A robot figurine's arm is bonded from pieces. This one is one half of the upper arm; 100,000 a year, indoor use, seen closely.

Datum: the shoulder tip. Positions are (along the arm, across it, outward positive), in mm; the halves meet in one flat plane.
- Outside, as half ellipses (along: inner edge, outer edge, half thickness): 12: -5.8, 7.6, 6.6; 20: -7.6, 10, 8.4; 30: -9.7, 13, 10.6; 40: -12.4, 15.6, 13. It closes at 0.
- Elbow line shared with the forearm: (31.4, -16), (30.2, -5.3), (38.2, -3.6), (37.2, 6.3), (29.6, 7.7), (28.8, 19). Keep 1 mm short of it.
- A shoulder peg, 8.5 in diameter, enters from the body side at 60 degrees to the arm. Its axis runs in the joint plane, toward the elbow, and meets that of the pin below; its round part ends 3.2 short of there. Its 3 mm thick tongue lies across the joint plane.
- The other half's pin, 1.9 in diameter, passes through the tongue at (13.1, 0.3) and ends 4.5 past the joint plane.
- A sleeve inside the elbow will be fitted to this part.
- Lifting by the fist puts 93 N on the pin, half of it here.

The piece is a visible skin that must also hold a pin. I make it an ABS half shell, injection moulded, open toward the joint plane so that a plain two-plate mould forms it. ABS bonds with solvent to the other half.

The wall is 1.6 mm throughout, which keeps the arm light and avoids sink marks on the show side.

A post, 3.9 mm across at its tip, rises from the wall to 1.55 mm short of the joint plane, so the 3 mm tongue fits between it and its partner with 0.05 mm a side. Its socket is 2.05 mm wide and 3.6 mm deep, for 3 mm of pin. The 46 N then presses on about 2 x 3 mm, or 8 MPa, even if the bond gives nothing.

A half-round cut of 8.6 mm diameter lets the peg in with room for adhesive. The elbow edge follows the stepped line and leans back by a degree with depth, so that it draws from the mould.

The model, in FreeCAD:

```python
"""Upper arm B, placed as on the robot: x out of its side, y to its back, z up from the floor.
The shoulder tip, from which the brief measures, is at (29, 0, 102); the arm points 30 degrees outward of straight down, and the joint plane is y = 0."""

import math
import FreeCAD as App
import Part
from FreeCAD import Vector

THIN_WALL = 1.6
DRAFT = 1
BOSS_DRAFT = 0.6
PLAY = 0.2  # a side, between mouldings that move or drop in
GLUE = 0.1
PIN = 2  # locating pins between bonded halves
PIN_LENGTH = 3
PIN_POST = 3.9
ARM_EYE = (16.6, 90.8)
SHOULDER, ARM_ANGLE = (29, 102), 30
ARM = [(0, -1.3, 0.1, 0.7), (0.4, -2.5, 1.3, 1.9), (1.8, -3.7, 3, 3.3), (4.5, -4.4, 4.7, 4.6), (12, -5.8, 7.6, 6.6), (20, -7.6, 10, 8.4), (30, -9.7, 13, 10.6), (40, -12.4, 15.6, 13), (50, -16, 17, 15.3),
       (60, -19.2, 16.3, 16.6), (67, -20.8, 14.1, 16.4), (72, -21.1, 11.3, 15.2), (76, -19.7, 7.8, 12.9), (79, -16.6, 3.8, 9.6), (81, -12.2, -0.8, 5.4), (81.7, -8, -5, 1.5)]
ELBOW = [(31.4, -16), (30.2, -5.3), (38.2, -3.6), (37.2, 6.3), (29.6, 7.7), (28.8, 19)]  # along, across
ELBOW_GAP = 2.3
PEG_Z = ARM_EYE[1]
PEG_D = 8.5
PEG_END = 32.6
PEG_PIN_X = 35.8
PEG_TONGUE = 3
SIN, COS = math.sin(math.radians(ARM_ANGLE)), math.cos(math.radians(ARM_ANGLE))
ARM_PLANE = App.Placement(Vector(SHOULDER[0], 0, SHOULDER[1]), App.Rotation(Vector(SIN, 0, -COS), Vector(COS, 0, SIN), Vector(0, -1, 0), "ZXY"))


def tan(degrees):
    return math.tan(math.radians(degrees))


def rod(start, way, length, d, d_end=None):
    if d_end and d_end != d:
        return Part.makeCone(d / 2, d_end / 2, length, Vector(*start), Vector(*way))
    return Part.makeCylinder(d / 2, length, Vector(*start), Vector(*way))


def post(at, tip, root, d, draft=BOSS_DRAFT):
    """A boss, pin or hole along y at (x, z), d across at its tip and wider toward its root."""
    return rod((at[0], tip, at[1]), (0, root - tip, 0), abs(root - tip), d, d + 2 * abs(root - tip) * tan(draft))


def beside(points, distance):
    """The line through the points, moved to its left."""
    ways = [Vector(b[0] - a[0], b[1] - a[1], 0).normalize() for a, b in zip(points, points[1:])]
    out = []
    for point, a, b in zip(points, [ways[0], *ways], [*ways, ways[-1]]):
        way = (a + b) * (1 / (1 + a.dot(b)))
        out.append((point[0] - way.y * distance, point[1] + way.x * distance))
    return out


def even(rows, count):
    """Rows at even steps, on curves that pass through the given ones and never overshoot them."""
    steps = [math.hypot(b[0] - a[0], max(abs(v - u) for u, v in zip(a[1:], b[1:]))) for a, b in zip(rows, rows[1:])]
    rates = [[(v - u) / h for u, v in zip(a, b)] for a, b, h in zip(rows, rows[1:], steps)]
    slopes = [rates[0], *([2 * p * q / (p + q) if p * q > 0 else 0 for p, q in zip(a, b)] for a, b in zip(rates, rates[1:])), rates[-1]]
    out = []
    for i in range(count):
        s, k = i * sum(steps) / (count - 1), 0
        while k < len(steps) - 1 and s > steps[k]:
            s, k = s - steps[k], k + 1
        t, h = s / steps[k], steps[k]
        out.append([(1 + 2 * t) * (1 - t) ** 2 * a + t * (1 - t) ** 2 * h * p + t * t * (3 - 2 * t) * b + t * t * (t - 1) * h * q for a, b, p, q in zip(rows[k], rows[k + 1], slopes[k], slopes[k + 1])])
    return out


def inward(rows, wall):
    """The rows of the surface that lies one wall further in."""
    out = []
    for k, row in enumerate(rows):
        a, b = rows[max(k - 1, 0)], rows[min(k + 1, len(rows) - 1)]
        leans = [math.atan2(way * (b[i] - a[i]), b[0] - a[0]) for i, way in ((1, -1), (2, 1), (3, 1))]
        shift = wall * math.sin((leans[0] + leans[1] + 2 * leans[2]) / 4)
        less = [(wall - shift * math.sin(lean)) / math.cos(lean) for lean in leans]
        out.append((row[0] + shift, row[1] + less[0], row[2] - less[1], row[3] - less[2]))
    return out


def spline(points, ways, knots):
    """The cubic curve that passes the points at the knots, with the given derivatives at its two ends."""
    first = points[0] + ways[0] * ((knots[1] - knots[0]) / 3)
    last = points[-1] - ways[1] * ((knots[-1] - knots[-2]) / 3)
    padded = [knots[0], *knots, knots[-1]]
    factor, offset = 0.0, first
    steps = [(factor, offset)]
    for j in range(1, len(points) - 1):
        a, b, c, d, e = padded[j - 1:j + 4]
        before = (d - c) ** 2 / ((d - b) * (d - a))
        after = (c - b) ** 2 / ((d - b) * (e - b))
        pivot = 1 - before - after - before * factor
        factor, offset = after / pivot, (points[j] - offset * before) * (1 / pivot)
        steps.append((factor, offset))
    poles = [last, points[-1]]
    for factor, offset in reversed(steps):
        poles = [offset - poles[0] * factor, *poles]
    poles = [points[0], *poles]
    curve = Part.BSplineCurve()
    curve.buildFromPolesMultsKnots(poles, [4] + [1] * (len(knots) - 2) + [4], knots, False, 3)
    return curve


def arch(x, y0, y1, high, past):
    """Half an elliptic section across X, from y1 over high to y0. It leans in by the draft."""
    y, half, lean = (y0 + y1) / 2, (y1 - y0) / 2, abs(high) * tan(DRAFT)
    turns = [k * math.pi / 400 for k in range(401)]
    rise = [math.sin(t) if 0 < k < 400 else 0 for k, t in enumerate(turns)]
    fine = [Vector(x, y + (half - lean * r) * math.cos(t), high * r) for t, r in zip(turns, rise)]
    run = [0.0]
    for a, b in zip(fine, fine[1:]):
        run.append(run[-1] + (b - a).Length)
    points, i = [fine[0]], 0
    for k in range(1, 12):
        s = run[-1] * k / 12
        while run[i + 1] <= s:
            i += 1
        points.append(fine[i] + (fine[i + 1] - fine[i]) * ((s - run[i]) / (run[i + 1] - run[i])))
    points.append(fine[-1])
    ways = [Vector(0, -lean, way * high).normalize() * (run[-1] / 12) for way in (1, -1)]
    knots = [float(k) for k in range(13)]
    if past:
        points = [points[0] - ways[0] * 0.5, *points, points[-1] + ways[1] * 0.5]
        knots = [-0.5, *knots, 12.5]
    points = [ARM_PLANE.multVec(p) for p in points]
    ways = [ARM_PLANE.Rotation.multVec(way) for way in ways]
    return spline(points, ways, knots)


def arm_skin(inset, past=False):
    """The back half of the arm as a smooth solid through rows (x, y0, y1, half thickness);
    past runs it a little beyond the joint plane, as the room in a half shell must."""
    wires = []
    for x, y0, y1, high in inward(even(ARM, 40), inset):
        curve = arch(x, y0, y1, -high, past)
        wires.append(Part.Wire([curve.toShape(), Part.LineSegment(curve.StartPoint, curve.EndPoint).toShape()]))
    return Part.makeLoft(wires, True, False, False, 8)


def rounded(points, radius, corners):
    """A closed outline through the points, with the given corners rounded."""
    edges, end = [], points[-1]
    for i, point in enumerate(points):
        if i in corners:
            a = (points[i - 1] - point).normalize()
            b = (points[i + 1] - point).normalize()
            half = math.acos(a.dot(b)) / 2
            start, stop = point + a * (radius / math.tan(half)), point + b * (radius / math.tan(half))
            middle = point + (a + b).normalize() * (radius / math.sin(half) - radius)
            edges.append(Part.LineSegment(end, start).toShape())
            edges.append(Part.Arc(start, middle, stop).toShape())
            end = stop
        else:
            edges.append(Part.LineSegment(end, point).toShape())
            end = point
    return Part.Wire(edges)


def elbow_cut():
    """What is trimmed off the upper arm along the stepped elbow line."""
    wires = []
    for y in (-1, 20):
        line = beside(ELBOW, ELBOW_GAP / 2 - 0.15 + y * tan(DRAFT))
        points = [ARM_PLANE.multVec(Vector(along, across, 0)) + Vector(0, y, 0) for along, across in [*line, (100, 30), (100, -40)]]
        wires.append(rounded(points, 0.9, range(1, len(line) - 1)))
    return Part.makeLoft(wires, True, True)


arm = arm_skin(0)
arm = arm.cut(arm_skin(THIN_WALL, True))
arm = arm.cut(elbow_cut())
arm = arm.cut(rod((20, 0, PEG_Z), (1, 0, 0), PEG_END + PLAY - 20, PEG_D + GLUE))

# the post of this bonded half, and the hole that takes the pin
at, gap = (PEG_PIN_X, PEG_Z), PEG_TONGUE / 2 + 0.05
arm = arm.fuse(post(at, gap, 25, PIN_POST).common(arm_skin(THIN_WALL / 2, True))).removeSplitter()
arm = arm.cut(post(at, gap + PIN_LENGTH + 0.6, -5, PIN + 0.05, 0))

result = arm.removeSplitter()
Part.show(result)
```
